- Needed: 1,000 a year, two to an aircraft.
- On each side of a quadcopter, a front and a rear arm reach out from the body. This part ties them together, so that a knock on one is shared by both.
- Datum: centre of the aircraft, x to the side, y fore and aft, in mm.
- It bolts under flat lugs on the arms, with M3 at (158.5, ±121.5) and (167.5, ±127.8). The 16 mm screws pass through 8 mm of arm first, and a 4 mm locknut follows.
- A landing knock of up to 100 N can act along y, either way.
- It lies in the rotors' wash and should block little air.
- The same part should fit left and right.

Screw length settles the thickness: 16 mm less 8 mm of arm and 4 mm of nut leaves 4 mm, so I use 3 mm sheet. It is phenolic laminate, routed.

At its middle the strip is 10.5 mm wide, so it blocks little of the wash. Pulled with 100 N it sees only 100 / 31.5 = 3.2 MPa. Pushed, it is weak. Over the 243 mm between the inner bolts, at about 7 GPa, it buckles at 28 N if the ends can turn and 110 N if they are held rigidly. Carbon-fibre laminate of 55 GPa would raise both nearly eightfold, and the brace should change to it with the arms.

Both ends flare to take two bolts 11 mm apart, which keep the joint from pivoting in plan. A tapered window lightens each flare. The two ends match, so half a turn makes the other side's brace.

The model, in CadQuery:

```python
"""Brace."""

import math
import cadquery as cq

MOTOR_X, MOTOR_Y = 218, 176
ARM_ANGLE = 35
CORNERS = {"front left": (1, -1), "front right": (-1, -1), "rear right": (-1, 1), "rear left": (1, 1)}
PLATE_T = 3
M3_CLEAR = 3.2
LUG_BOLTS = [(-69, -10.5), (-80, -10.5)]
BRACE_X = 153
BRACE_EDGE = [(BRACE_X, 124, 3), (173.5, 138, 3), (173.5, 119, 20), (163.5, 42, 60)]
BRACE_SLOT = [(163.5, 119, 1.5), (170.5, 119, 1.5), (167, 90, 1.5), (163.5, 90, 1.5)]
ARM_COS, ARM_SIN = math.cos(math.radians(ARM_ANGLE)), math.sin(math.radians(ARM_ANGLE))


def from_arm(u, v):
    """A point of the rear left arm in the aircraft's x and y."""
    return MOTOR_X + u * ARM_COS - v * ARM_SIN, MOTOR_Y + u * ARM_SIN + v * ARM_COS


def four(*points):
    return [(sx * x, sy * y) for x, y in points for sx, sy in CORNERS.values()]


def both_ends(half):
    return half + [(x, -y, r) for x, y, r in reversed(half)]


def rounded(corners):
    """A plate through x, y, each corner with its own radius."""
    plate = cq.Workplane("XY").polyline([c[:2] for c in corners]).close().extrude(PLATE_T)
    for x, y, r in corners:
        plate = plate.edges(cq.selectors.NearestToPointSelector((x, y, PLATE_T / 2))).fillet(r)
    return plate


BRACE_BOLTS = four(*[from_arm(*b) for b in LUG_BOLTS])

brace = rounded(both_ends(BRACE_EDGE))
for end in (1, -1):
    brace = brace.cut(rounded([(x, end * y, r) for x, y, r in BRACE_SLOT]))
brace = (
    brace.faces(">Z")
    .workplane(origin=(0, 0, PLATE_T))
    .pushPoints([b for b in BRACE_BOLTS if b[0] > 0])
    .hole(M3_CLEAR)
)

result = brace
```
